Where a robot joint turns, a gap between its housing and the next link must be closed against dust and splashes. Take the housing's end face as datum: the housing has a 110 mm bore and a 116 mm skin, and screw heads begin 7 mm inside. On the turning side a rubber band, 113 mm inside and 116 mm outside, has its edge 0.5 mm outside the datum, a clamp of 113 mm diameter starts at 2.3 mm, and a 91 mm hub passes through the middle. The joint turns a full turn each way at up to 180°/s, without lubricant. Annual quantity: 18,000.

Rubber sliding on metal would drag and wear, so a ring of PTFE goes between them. It runs dry, and at 57 mm radius the rubbing speed is only 3.14 × 0.057 = 0.18 m/s.

A flange 0.7 mm thick fills the 0.5 mm gap, so the band's edge is squeezed by 0.2 mm and keeps the ring against the housing. The flange is 115.6 mm across, just inside the skin.

A spigot 4 mm deep slips into the bore with 0.1 mm of play all round and centres the ring, 3 mm short of the screw heads. On the other side a lip of 112.9 mm reaches under the band to 2 mm, so that water meets a bend and not a straight slit.

PTFE does not flow in an ordinary injection mould, so the ring is turned from tube.

The model, in build123d:

```python
"""Large slide ring."""

from math import acos, copysign, hypot, sqrt, tan
from build123d import *

RING_PLAY = 0.01
LEAD = 0.4
NUT = {5: (8, 4.7), 6: (10, 5.2)}  # ISO 4032: across flats, height
PLATE_T, BOARD_T, HEAD_T, AIR_GAP = 2, 1.6, 3, 0.5
KEY_SLOT_DEPTH = 5
TUBE_PRESS, TUBE_LIP = 0.02, 1  # output flange and encoder hub on the cable tube: interference on the radius, and the lip that each stops on
TAIL_FLANGE_T = 0.8
STROKE = 3
GUARD_GAP = 1


def stacked(s):
    """Works a joint's levels out from its sizes. The origin is where joint axis (z, toward the cap) and side port (x) cross."""
    s.deck = s.floor + s.floor_t
    s.race_z = s.floor - s.hat_t - s.race_w
    s.spline_top = s.spline_z + s.spline_w
    s.front_z = s.spline_z - 1 - s.bearing_w
    s.front_seal_z = s.front_z - s.preload_gap - s.seal_w
    s.rear_z = s.floor + 0.5
    s.rear_seal_z = s.rear_z + s.bearing_w + 0.5
    s.boss_top = s.rear_seal_z + s.seal_w + 1.2
    s.stator_top = s.stator_z + s.stack
    s.hub_z = s.stator_z - 0.5
    s.shaft_z, s.shaft_top = s.front_seal_z + 0.5, s.key_z + KEY_SLOT_DEPTH / 2
    s.spring_z = s.star_z - s.washer_t - s.spring_gap
    s.clip_z = s.star_z + s.star_t + s.washer_t
    s.pin_top = s.star_z + STROKE - 1
    s.pin_z = s.pin_top - s.pin_length
    s.plate_top = s.plate_z + PLATE_T
    s.nose_z = s.plate_z - NUT[s.coil_nose][1] - 0.8
    s.hub_top = s.plate_z - HEAD_T - AIR_GAP
    s.code_z = s.plate_top + HEAD_T + AIR_GAP
    s.board_z = s.plate_top + s.standoff
    s.board_top = s.board_z + BOARD_T
    s.tube_z, s.tube_top = s.flange_hub + TUBE_LIP, s.code_z + s.code_t
    s.tube_seat = s.tube_r - RING_PLAY - TUBE_PRESS
    s.tail_top = s.plate_top + TAIL_FLANGE_T
    s.guard_r, s.guards = s.star_tip + GUARD_GAP, {0: s.ring_top + 0.5, 270: s.star_z - 0.2}  # angle: lower edge
    s.wire_pitch = s.wire_d + 0.2
    s.out_seat = s.spline_top + s.out_grip - s.out_length
    s.notch_r = s.riser_r - 3.5
    return s


@stacked
class LARGE:
    name, torque, rated = "Large", 150, 120
    r, mouth, port, pitch, crotch, blend = 58, -65, 59, 137.8, (0.8, 0.8), 26
    rim, slope, crown, tilt, dome, bead_h, pads = 38, 22.5, 69, 10, 600, 5, ()
    post_r, posts = 49, {45: 25, 135: 15, 225: 15, 315: 25}  # cap screws: angle, length of the top standoff
    band_t, band_w = 1.5, 13.5
    port_face, port_bore, spoke_top, eye_r, port_wall = 65, 40.5, 60, 13, 2.4
    spokes = (30, 90, 150, 210, 270, 330)
    floor, floor_t, boss_r, ring_top, plate_z, plate_dowels = -30, 6, 21.5, 3, 23, (67.5, 247.5)
    gear_r, hat_t, race_w, race_r, race_bore = 55, 3, 21, 45, 34  # size 25 strain wave gear
    spline_z, spline_w, spline_r, spline_pilot, tooth_r = -58, 9, 42.5, 3, 31.5
    screw, screws, gear_circle, gear_length, out_circle, out_length, out_grip = 4, 12, 51, 30, 37.5, 25, 7
    flange_face, flange_hub, flange_r = -72.8, -81.8, 45.5
    bearing, journal_r, inner_r, bearing_r, bearing_w, seal_r, seal_w = "6805", 12.5, 14.4, 18.5, 7, 16, 4
    preload_strip, preload_gap, preload_free = 0.5, 2.3, 4  # 170 N on the input bearings, against the gear's thrust of 120 N at peak torque
    shaft_bore, cam_r, collar_r, press, tube_r, tube_bore = 10.25, 13.5, 14.25, 0.025, 8.5, 7
    key_z, key_length, tail, tail_inner, tail_r = 1.5, 10, "F6703", 9.6, 11.5
    stator_r, stator_bore, stator_z, stack, turns, rotor_bore = 42.5, 26, -15.5, 20, 5, 21
    star_z, star_t, star_bore, star_ring, star_tip, arm_root, arm_tip, arm_blend = 10.5, 1.5, 15, 21, 45, 13, 3.5, 16  # 18 g, 0.6 J at full speed
    washer_t, clip_t, clip_w, clip_groove = 1, 1.5, 3.5, 14.3  # DIN 471 30
    # Bronze on steel, dry, at friction 0.15 to 0.3: the star slips at 130 to 260 Nm at the joint; the loaded arm asks 113, and the gear bears 369 for a moment.
    spring_t, spring_gap, spring_free = 0.6, 0.9, 1.55  # disc spring, 240 N on the flat of its curve
    brake_r, brake_angle, guide_w, pin_d, pin_head, pin_length, coil_r, coil_h, coil_nose = 47.5, 165, 10.5, 6, 5.5, 23, 5.5, 18, 6
    code_bore, code_r, code_t, head_r, head_w = 14, 22, 3, 32, 18
    standoff, disc_r, riser_r, wire_d, phase_d, phase_arch = 11, 53, 50.3, 2.4, 2, 13


LIP_R = 33.5


def contour(corners):
    """Corners (u, v), (u, v, chamfer) or (u, v, 0, radius) of a closed outline, as (u, v, radius of the arc that ends there; + turns left)."""
    points = []
    for before, corner, after in zip(corners[-1:] + corners, corners, corners[1:] + corners):
        u, v, cut, radius = (*corner, 0, 0)[:4]
        if not (cut or radius):
            points.append((u, v, 0))
            continue
        a, b = ([w / hypot(p[0] - u, p[1] - v) for w in (p[0] - u, p[1] - v)] for p in (before, after))
        cut = cut or radius / tan(acos(a[0] * b[0] + a[1] * b[1]) / 2)
        points += [(u + a[0] * cut, v + a[1] * cut, 0), (u + b[0] * cut, v + b[1] * cut, copysign(radius, a[1] * b[0] - a[0] * b[1]))]
    return points


def section(corners, plane=Plane.XY):
    points, edges = contour(corners), []
    for (u0, v0, _), (u1, v1, radius) in zip(points[-1:] + points, points):
        a, b = Vector(u0, v0), Vector(u1, v1)
        if radius:
            sag = copysign(abs(radius) - sqrt(radius ** 2 - (b - a).length ** 2 / 4), radius)
            edges.append(Edge.make_three_point_arc(a, (a + b) / 2 + Vector(v1 - v0, u0 - u1).normalized() * sag, b))
        else:
            edges.append(Edge.make_line(a, b))
    return plane * Face(Wire(edges))


def spun(profile):
    """The solid that a profile of (r, z) corners sweeps about z."""
    return Solid.revolve(section(profile, Plane.XZ), 360, Axis.Z)


def turned(profile, at=Pos(), mode=Mode.ADD):
    add(at * spun(profile), mode=mode)


def slide_ring_profile(s):
    """z = 0 at the housing's mouth; the spigot slips into the gear bore, and the band presses the flange against the mouth."""
    bore = s.gear_r - 3 if s is LARGE else LIP_R + 0.3
    under_band = [(bore, -2), (s.r - s.band_t - 0.05, -2, 0.3), (s.r - s.band_t - 0.05, -0.7)] if s is LARGE else [(bore, -0.85)]
    return [*under_band, (s.r - 0.2, under_band[-1][1]), (s.r - 0.2, 0), (s.gear_r - 0.1, 0), (s.gear_r - 0.1, 4, LEAD), (bore, 4)]


s = LARGE
profile = slide_ring_profile(s)

with BuildPart() as piece:
    turned(profile)

result = piece.part
```
